- First link of a robot thumb: a rod turns it about the knuckle, and it carries the thumb's tip.
- Datum: the knuckle's pivot. The knuckle's cheeks leave a gap of 4.2 mm.
- The tip's pivot is 24 mm away. Both pivots are 3 mm shoulder screws.
- A servo sits 43 mm behind the knuckle and 2 mm toward the palm. Its horn has a radius of 11 mm; the flat rod is 43 mm long and runs on the back side, within 1° of parallel to the 43 mm between servo and knuckle.
- The rod's pivot screw has an M2 thread.
- Motion: from 22° to 102° toward the palm, measured from the rod's direction.
- Servo stall torque: 0.22 N m.
- 5 wanted each year.

All the link's pivots are parallel, so it is a flat piece: 4 mm 6061, laser-cut, with the holes finished in one jig. That thickness leaves 0.1 mm of play to each cheek.

Two eyes of 4.5 mm radius stand 24 mm apart, each with a reamed 3 mm hole and 3 mm of metal round it. The rod acts on a lug 9 mm from the knuckle. This is a little shorter than the horn, so the 80° of travel need less than that from the servo.

The lug stands at 152° from the link's own line, toward the back. Over the stroke it swings from 40° before to 40° past the position square to the rod. At both ends the lever is then still about 9 × cos 40° = 6.9 mm.

The lug is tapped M2 through the full 4 mm. At stall the rod pushes with 0.22 / 0.011 = 20 N, and a little more at the ends of travel. Bending stays near 4 MPa, so the pivots and the thread set the sizes.

CAD program (FreeCAD, mm):

```python
"""Thumb link."""

import math
import FreeCAD as App
import Part
from FreeCAD import Vector

LINK = 4
PIN = 3
EYE = 4.5
SMALL_EYE = 2.6
THUMB_PHALANX = 24
LUG = 9
THUMB_LUG_ANGLE = -152


def polar(r, angle):
    return Vector(r * math.cos(math.radians(angle)), r * math.sin(math.radians(angle)), 0)


def lever(a, ra, b, rb):
    """Two eyes and the web between them."""
    along = (b - a) * (1 / (b - a).Length)
    lean = math.degrees(math.acos((ra - rb) / (b - a).Length))
    left, right = (App.Rotation(Vector(0, 0, 1), turn).multVec(along) for turn in (lean, -lean))
    outline = Part.Wire([
        Part.Arc(a + left * ra, a - along * ra, a + right * ra).toShape(),
        Part.LineSegment(a + right * ra, b + right * rb).toShape(),
        Part.Arc(b + right * rb, b + along * rb, b + left * rb).toShape(),
        Part.LineSegment(b + left * rb, a + left * ra).toShape(),
    ])
    return Part.Face(outline).extrude(Vector(0, 0, LINK))


def finger_link(body, lugs, pins):
    link = body
    for root, lug in lugs:
        link = link.fuse(lever(root, EYE - 0.6, lug, SMALL_EYE))
    link = link.removeSplitter()
    for d, places in ((PIN, pins), (2, [lug for root, lug in lugs])):
        for place in places:
            link = link.cut(Part.makeCylinder(d / 2, LINK + 2, place - Vector(0, 0, 1)))
    return link.removeSplitter()


root = Vector(0, 0, 0)
end = Vector(THUMB_PHALANX, 0, 0)

result = finger_link(lever(root, EYE, end, EYE), [(root, polar(LUG, THUMB_LUG_ANGLE))], [root, end])
Part.show(result)
```
